Needed 3,000 times a year, this part closes the motor room of a robot joint and holds the rear end of the motor shaft within 0.02 mm of the housing's axis. Take z = 0 at the housing's seat, positive away from the motor: the housing offers a 60 mm bore below it, three M2.5 threads at 36 mm radius (60°, 180°, 300°) and an 81 mm round room above. The 17 × 26 × 5 mm bearing starts at z = −1.5, with a 0.5 mm wave washer above it that pushes with 95 N. A brake guide with an 8.04 mm foot, 4.8 mm long, stands at 25 mm radius and 150°, and takes 26 N sideways. Motor leads rise beyond x = 33.5 mm, a 19.5 mm sleeve turns in the centre, and a 25 mm collar turns above z = 6.

Centring decides this part. Pilot and bearing seat are both turned, in 6061-T6, and the holes and flat are milled. The pilot is 60.04 mm, so it is 0.04 tight in the bore and has no play to put the shaft off centre.

The plate is 5 mm thick, which leaves 1 mm under the turning collar. Its bearing seat is 5.5 mm deep, for the bearing and its washer. A 1 mm lip above, with a 22 mm opening, takes the washer's 95 N and clears the sleeve by 1.25 mm all round.

The disc is 78.6 mm across, which covers the three screw places and enters the 81 mm room. One side is cut straight at x = 32.5 mm to let the leads rise. The guide's hole goes right through, so its whole foot is held against the 26 N, and a chamfer starts it straight.

The model, in OpenSCAD:

```openscad
// Large bearing plate.

$fn = 192;

CLEARANCE_HOLE = 2.9;  // for the M2.5 thread of the posts
PILOT_OVER = 0.04;
EDGE_BREAK = 0.3;
BEARING_WIDE = 5;
BEARING_SECTION = 4.5;
PLATE_THICK = 5;
PLATE_PILOT = 1.5;
SHIM = 0.5;
BRAKE_ANGLE = 150;
GUIDE_FOOT = 8;
POST_ANGLES = [60, 180, 300];

stator_d = 60;
shaft_d = 17;
post_r = 36;
brake_r = 25;

shaft_r = shaft_d / 2;
bearing_r = shaft_r + BEARING_SECTION;
barrel_r = stator_d / 2 + 2.5;
board_r = post_r + 3.3;
pilot_r = (stator_d + PILOT_OVER) / 2;
seat = BEARING_WIDE - PLATE_PILOT + SHIM;

eps = 0.01;

// The chamfer of a hole whose mouth is z = 0.
module lead_in(d) {
    r = d / 2 + EDGE_BREAK;
    translate([0, 0, -r])
        cylinder(h = r + eps, r1 = 0, r2 = r + eps);
}

module rod(d, z0, z1) {
    translate([0, 0, z0])
        cylinder(h = z1 - z0, d = d);
}

// Profile of (radius, z): up the outside, then down the inside.
module bearing_plate_profile() {
    polygon([
        [pilot_r - 0.3, -PLATE_PILOT],
        [pilot_r, 0.3 - PLATE_PILOT],
        [pilot_r, 0],
        [board_r, 0],
        [board_r, PLATE_THICK - 0.3],
        [board_r - 0.3, PLATE_THICK],
        [shaft_r + 2.5, PLATE_THICK],
        [shaft_r + 2.5, seat],
        [bearing_r, seat],
        [bearing_r, 0.3 - PLATE_PILOT],
        [bearing_r + 0.3, -PLATE_PILOT]
    ]);
}

difference() {
    rotate_extrude() bearing_plate_profile();

    // flat side
    translate([barrel_r, -board_r - 1, -PLATE_PILOT - 1])
        cube([board_r, 2 * board_r + 2, PLATE_PILOT + PLATE_THICK + 2]);

    // post screws
    for (a = POST_ANGLES)
        rotate([0, 0, a]) translate([post_r, 0, 0])
            rod(CLEARANCE_HOLE, -PLATE_PILOT - eps, PLATE_THICK + eps);

    // foot of the brake's guide
    rotate([0, 0, BRAKE_ANGLE]) translate([brake_r, 0, 0]) {
        rod(GUIDE_FOOT, -PLATE_PILOT - eps, PLATE_THICK + eps);
        translate([0, 0, PLATE_THICK]) lead_in(GUIDE_FOOT);
    }
}
```
